- Closes the opening in the top of a robot's turret through which a technician reaches the waist screws.
- Datum: waist axis, and the ledge inside the opening; x is sideways, y rearward, z up.
- Opening in plan: a circle Ø61 round the axis, joined to a part 72 mm wide that begins at y = 6 and runs out to the rear, with 8.5 mm corners.
- Ledge: M3 threads, 7 mm deep, at x = ±30, y = 17. The well to the waist screws, Ø57 round the axis, passes through it, so a lid can stand only beside and behind the well.
- The lid must carry on the turret's outer surface. In side view that is a circle of 52 mm radius about y = −65, z = −14 and one of 37 mm about y = −3, z = −14, joined by tangents; the casting's draft takes it from 0.4 mm outside this outline at x = 0 to 0.2 mm inside it at x = ±36.
- Load: a hand leaning on it.
- Indoors, painted like the turret; 120 a year.

The outside is given: a curved roof that falls from about 31 mm above the ledge in front down to the ledge at the rear. It is drawn without the casting's draft, so it lies 0.4 mm low in the middle and 0.2 mm proud at the sides, which is within the scatter of a sand casting. At 120 a year a mould for such a shape would not pay, so it is printed in PA12 powder and painted.

Since the turret's own wall surrounds the opening, the lid needs no side walls. It is a roof 6 mm thick, standing on two solid posts on the ledge at the screws. The posts are about 12 × 23 mm. The front of the roof reaches out freely beyond them, and the screws keep it from tipping under a leaning hand.

That hand sets the roof's thickness. 200 N in the middle of the free front, 17 mm before the posts, bends it with 3.4 N m. A section of 59 × 3 mm would see 38 MPa on average, and more at the posts, which hold only its edges; PA12 breaks at about 48 MPa. The front edge would sink by nearly 4 mm. At 6 mm the average is 10 MPa, so that even three times as much at the posts stays at about 30, and the edge sinks by about 0.5 mm. There is room for it below.

The screw heads sit 6 mm above the ledge, at the bottom of 6.4 mm wells. An M3 × 12 then has 6 mm of thread in the turret; screws from the outer surface would have to be about twice as long.

A gap of 0.4 mm all round leaves room for paint and for the scatter of casting and print.

CAD program (build123d, mm):

```python
"""Turret lid. x and y are those of the brief; z counts from the robot's foot, so the ledge is at z = 234."""

import math
from collections import namedtuple
from types import SimpleNamespace as Sizes
from build123d import *

SHOULDER_FORWARD, SHOULDER_HEIGHT = 65, 220
ARM_LEAN = 33.5
SEAM, ROOF = 0.4, 6  # gap round a lid; thickness of its roof, which bears a leaning hand
PITCH = {2: 0.4, 2.5: 0.45, 3: 0.5, 4: 0.7, 5: 0.8, 10: 1, 12: 1}  # M10 and M12 are the fine threads of fittings
CLEAR = {2: 2.4, 2.5: 2.9, 3: 3.4, 4: 4.5, 5: 5.5}
SUNK_HEAD = 2.24  # ISO 10642: head over thread diameter
POINT = math.tan(math.radians(31))  # a drill's point over its radius
REAMED = 0.02
MOTOR_70 = Sizes(od=70, stack=10, length=20, gap_d=51, gap=0.6, bore=40, rim=2, over=2, slots=18, poles=20)
UNIT_OUT = 19
LARGE = Sizes(flange=95, flange_t=8, pcd=84, screws=12, body=74, depth=25.5, bore=21, shaft=26, out_d=62, out_pcd=46, out_m=4, end=34, end_z=-31.5, end_pcd=27.5,
              seat=4, rim=92, sleeve=78, barrel=75, motor=MOTOR_70, stack_z=-45, wall_z=-52, floor=-61, leads=4, rotor_screws=6, web_z=-35.5,
              pilot=47, tail=39, flats=37.4, brake=18, encoder=10, ring=7.5, set_screw=5, pack=63, pack_pcd=56, pack_m=3,
              hub=30, liner=20, mouth=38, liner_pcd=32, liner_m=3)
STOP = Sizes(inner=37.5, low=11.5, nose=10, front=49, rear=88, half=16, pins=(58, 82), pin=8, pin_length=24, screws=(70, 10), reach=30, buffer=6)  # reach: degrees to a buffer's face
RING_TOP = 133
SHOULDER = Sizes(r=52, lobe_r=37, lobe=62, tilt=0, tip_r=35, room_r=40, screw_r=46.5, clock=90, bracket=55, bore_x=21, range=(-45, 135))
DRUM_LEFT = -46
DRUM_RIGHT = 45
DRIVE_X = 41
CAP_ANGLES = (100, 190, 280)
CAP_GRIP = 6
WELL_D = 57
CHANNEL_Z = 212
LEDGE_Z = 234
LID_EARS = (72, 6)
LID_SCREWS = (30, 17)
BRACKET = Sizes(inside=9, tongue=4.5, r=34, half=11, screw_r=31, screws=14)
ARM_AT = Pos(0, -SHOULDER_FORWARD, SHOULDER_HEIGHT) * Rot(ARM_LEAN, 0, 0)
SHOULDER_AT = Pos(ARM_AT.position)
WAIST_SEAT = RING_TOP + LARGE.seat


def facing(way, at):
    """A face that looks along way and crosses that axis at at. Its points are the other two coordinates, in the order x, y, z."""
    return way, at


def spot(face, point):
    """The place of a point on such a face, with z out of the material."""
    way, at = face
    k = "XYZ".index(way[1])
    return Location(Plane((*point[:k], at, *point[k:]), x_dir=[i == (k + 1) % 3 for i in range(3)], z_dir=[(i == k) * int(way[0] + "1") for i in range(3)]))


def polar(r, angle, centre=(0, 0)):
    return centre[0] + r * math.cos(math.radians(angle)), centre[1] + r * math.sin(math.radians(angle))


def circle_of(pcd, count, start=0, centre=(0, 0)):
    return [polar(pcd / 2, start + 360 * k / count, centre) for k in range(count)]


Holes = namedtuple("Holes", "kind face points d depth through", defaults=[False])


def pilot_depth(holes):
    """How deep the drill's full diameter goes."""
    return holes.depth + (0 if holes.through else {"tap": 2 * PITCH.get(holes.d, 0), "ream": 0.8}.get(holes.kind, 0))


def pilot_d(holes):
    return {"tap": holes.d - PITCH.get(holes.d, 0), "ream": round(holes.d, 1) - 0.2, "sunk": CLEAR.get(holes.d)}.get(holes.kind, holes.d)


def places(holes, lift=0):
    return [spot(holes.face, p) * Pos(0, 0, lift) for p in holes.points]


def broken(profile):
    """A turned outline (r, z); a third number chamfers that corner."""
    out = []
    for before, corner, after in zip(profile[-1:] + profile[:-1], profile, profile[1:] + profile[:1]):
        for other in (before, after) if len(corner) > 2 else ():
            share = corner[2] / math.dist(corner[:2], other[:2])
            out.append(tuple(c + (o - c) * share for c, o in zip(corner[:2], other[:2])))
        out += [corner] if len(corner) == 2 else []
    return out


def outline(points, plane=Plane.XZ):
    """A closed outline as a face on a plane."""
    return plane * Face(Wire.make_polygon([(*p, 0) for p in broken(list(points))]))


def bore_holes(*patterns):
    """Cuts hole patterns into the part that is being built."""
    for h in patterns:
        r, tip = pilot_d(h) / 2, pilot_depth(h)
        top = {"sunk": [(SUNK_HEAD * h.d / 2, 0.3), (SUNK_HEAD * h.d / 2, 0), (r, r - SUNK_HEAD * h.d / 2)]}.get(h.kind, [(h.d / 2, 0.3), (h.d / 2, -h.depth)])
        if h.kind == "sunk":
            floor = [(r, -tip), (0, -tip)]
        elif h.through or h.kind == "flat":
            floor = [(0, -tip)]
        else:
            floor = [(r, -h.depth), (r, -tip)] * (tip > h.depth) + [(0, -tip - r * POINT)]
        cutter = Solid.revolve(outline([(0, 0.3), *top, *floor]), 360, Axis.Z)
        add([place * cutter for place in places(h)], mode=Mode.SUBTRACT)


def two_circles(first, second, plane):
    """The outline round two circles (u, v, radius), as a face on a plane."""
    way = math.degrees(math.atan2(second[1] - first[1], second[0] - first[0]))
    turn = math.degrees(math.acos((first[2] - second[2]) / math.dist(first[:2], second[:2])))
    a, b = [[(*polar(c[2], way + t, c), 0) for t in (turn, far, -turn)] for c, far in ((first, 180), (second, 0))]
    return plane * Face(Wire([Edge.make_three_point_arc(*a), Edge.make_line(a[2], b[2]), Edge.make_three_point_arc(*b[::-1]), Edge.make_line(b[0], a[0])]))


UP = (Align.CENTER, Align.CENTER, Align.MIN)


def flange_points(d, centre=(0, 0), clock=0):
    return circle_of(d.pcd, d.screws, clock if d is LARGE else 22.5, centre)


def output_points(d):
    return circle_of(d.out_pcd, 8, 22.5)


def liner_points(d):
    return circle_of(d.liner_pcd, 2)


STOP_PINS, STOP_POINTS = [(x, 0) for x in STOP.pins], [(STOP.screws[0], side * STOP.screws[1]) for side in (1, -1)]


def drum(size, inset=0, x=0):
    """Side outline of a drum and its lobe, round the joint's axis."""
    return two_circles((0, 0, size.r - inset), (*polar(size.lobe, size.tilt), size.lobe_r - inset), Plane.YZ.offset(x))


def cap_points(size):
    return [polar(size.screw_r, a) for a in CAP_ANGLES] + [polar(size.lobe + size.lobe_r - 5, size.tilt)]


def ring_points(size):
    return [polar(size.lobe_r - 9, size.tilt + a, polar(size.lobe, size.tilt)) for a in (60, -60)]


def drum_holes(size, harness, centre=(0, 0)):
    """For reducer, ring cover, stop block, cap and harness bracket; the harness leaves the drum's face at harness."""
    moved = lambda points: [(y + centre[0], z + centre[1]) for y, z in points]
    on_lobe = lambda points: moved([polar(v, size.tilt + 90, polar(u, size.tilt)) for u, v in points])
    return [Holes("tap", facing("+X", DRIVE_X - LARGE.seat), flange_points(LARGE, centre, size.clock), 3, 9),
            Holes("tap", facing("+X", DRUM_RIGHT), moved(ring_points(size)), 3, 8),
            Holes("tap", facing("+X", DRUM_RIGHT), on_lobe(STOP_POINTS), 5, 12.5),
            Holes("ream", facing("+X", DRUM_RIGHT), on_lobe(STOP_PINS), STOP.pin + REAMED, STOP.pin_length / 2 + 0.5),
            Holes("tap", facing("-X", DRUM_LEFT), moved(cap_points(size)), 3, 8),
            Holes("tap", facing("-X", DRUM_LEFT), [polar(BRACKET.screw_r, size.bracket + side * BRACKET.screws, harness) for side in (1, -1)], 3, 6)]


J2 = (-SHOULDER_FORWARD, SHOULDER_HEIGHT)


def lid_plan(inset, z):
    with BuildSketch(Plane.XY.offset(z)) as plan:
        Circle(WELL_D / 2 + 2 - inset)
        with Locations((0, LID_EARS[1] + inset)):
            RectangleRounded(LID_EARS[0] - 2 * inset, 50, 8.5 - inset, align=(Align.CENTER, Align.MIN))
    return plan.sketch


TURRET_HOLES = drum_holes(SHOULDER, (0, CHANNEL_Z), J2) + [
    Holes("drill", facing("-Z", WAIST_SEAT + UNIT_OUT), output_points(LARGE), CLEAR[4], LARGE.hub - UNIT_OUT, True),
    Holes("tap", facing("-Z", WAIST_SEAT + UNIT_OUT), liner_points(LARGE), 3, LARGE.hub - UNIT_OUT, True),
    Holes("tap", facing("+Z", LEDGE_Z), [(side * LID_SCREWS[0], LID_SCREWS[1]) for side in (1, -1)], 3, 7)]

screws = TURRET_HOLES[-1].points
with BuildPart() as part:
    extrude(SHOULDER_AT * drum(SHOULDER), DRUM_RIGHT, both=True)
    with BuildPart(mode=Mode.SUBTRACT):
        extrude(SHOULDER_AT * drum(SHOULDER, ROOF), DRUM_RIGHT, both=True)
        with Locations(*[(x, y, LEDGE_Z) for x, y in screws]):
            Box(13, 24, SHOULDER.r, align=UP, mode=Mode.SUBTRACT)  # bosses
    extrude(lid_plan(SEAM, LEDGE_Z), SHOULDER.r, mode=Mode.INTERSECT)
    bore_holes(Holes("drill", facing("+Z", LEDGE_Z + CAP_GRIP), screws, CLEAR[3], CAP_GRIP, True), Holes("flat", facing("+Z", LEDGE_Z + CAP_GRIP + 30), screws, 6.4, 30))

result = part.part
```
